On the 10 mm journal of a ball screw, a small radial bearing and a thrust bearing sit side by side. A spacer must pass the screw's thrust from one to the other.

- Datum: the side face of the radial bearing's inner ring. That ring is 12.9 across; the outer ring beyond it stands still and must not be touched.
- The thrust bearing's rotating washer, bore 10, begins 1.0 from the datum.
- Thrust: 3.8 kN at the motor's peak, 5 kN when a brake holds the screw.
- The spacer turns with the screw, at up to 5,400 rpm.
- The thrust washer must run square to the journal.
- Dry, lightly greased surroundings; 100 a year.

Length and bore follow from the neighbours: 1 mm between the two bearings and 5 mm through the radial one, back to the screw's own 12 mm shoulder, so 6 mm in all; and 10 H7 on the journal, since the spacer centres the screw. What remains is the outside and the material.

The outside is 17 mm for the first 5 mm, inside the radial bearing, and 19 mm for the last 1 mm, against the thrust washer. The thrust washer's bore edge is rounded by up to 0.8 mm, so contact may begin only at 11.6 mm. The face that bears is then pi / 4 x (19² - 11.6²) = 178 mm², and 5 kN presses it with 28 MPa. The other end stands on the screw's shoulder. With a 0.3 mm chamfer in the bore there, it bears on pi / 4 x (12² - 10.6²) = 25 mm², and 5 kN presses it with 200 MPa.

I turn it from tempered 42CrMo4 bar, which takes that pressure without creeping, and blacken it. The two end faces are ground, because any error in their parallelism tilts the thrust washer. The 17 mm seat is ground to j5, true to the bore.

A plain ring in the 1 mm gap would back the thrust washer too narrowly. To stay 0.2 mm inside the edge of the 12.9 mm inner ring all round, it could be only 12.5 mm across. A thrust bearing of 10 x 24 x 9 needs a shoulder of at least 18 mm, and that ring would be 5.5 mm short: the balls run on a circle of about 17 mm, outside the ring, and would dish the washer under load. The thrust bearing can't move out to make room for a thicker ring: the knee's brake ends 1.2 mm inside its cover, and that cover clears the hip's by only about 1 mm at the shortest thigh setting.

The radial bearing therefore sits on the spacer instead of on the journal. I ask the drive's designer for a 17 x 26 x 5 there, in a 26 mm seat in the frame; the spacer can't go into a bearing of bore 10. The inner ring of a 17 x 26 x 5 is about 20 mm across, so the 19 mm shoulder stays off the stationary outer ring.

The part in CadQuery (millimetres):

```python
"""Axle sleeve. Z = 0 on the side face of the radial bearing, which sits on the sleeve."""

import cadquery as cq

JOURNAL_D = 10  # the sleeve's bore is H7
RADIAL_BORE, RADIAL_W = 17, 5  # bearing 17 x 26 x 5; its seat on the sleeve is j5
AXLE_SLEEVE = (19, 1)  # the shoulder that backs the thrust washer: diameter, width
SLEEVE_CHAMFER = 0.3  # at the screw's shoulder: clears its corner, and leads the bearing on


sleeve = (
    cq.Workplane("XY")
    .circle(RADIAL_BORE / 2)
    .extrude(-RADIAL_W)
    .union(cq.Workplane("XY").circle(AXLE_SLEEVE[0] / 2).extrude(AXLE_SLEEVE[1]))
    .cut(
        cq.Workplane("XY", origin=(0, 0, -RADIAL_W))
        .circle(JOURNAL_D / 2)
        .extrude(RADIAL_W + AXLE_SLEEVE[1])
    )
    .faces("<Z")
    .edges()
    .chamfer(SLEEVE_CHAMFER)
)

result = sleeve
```
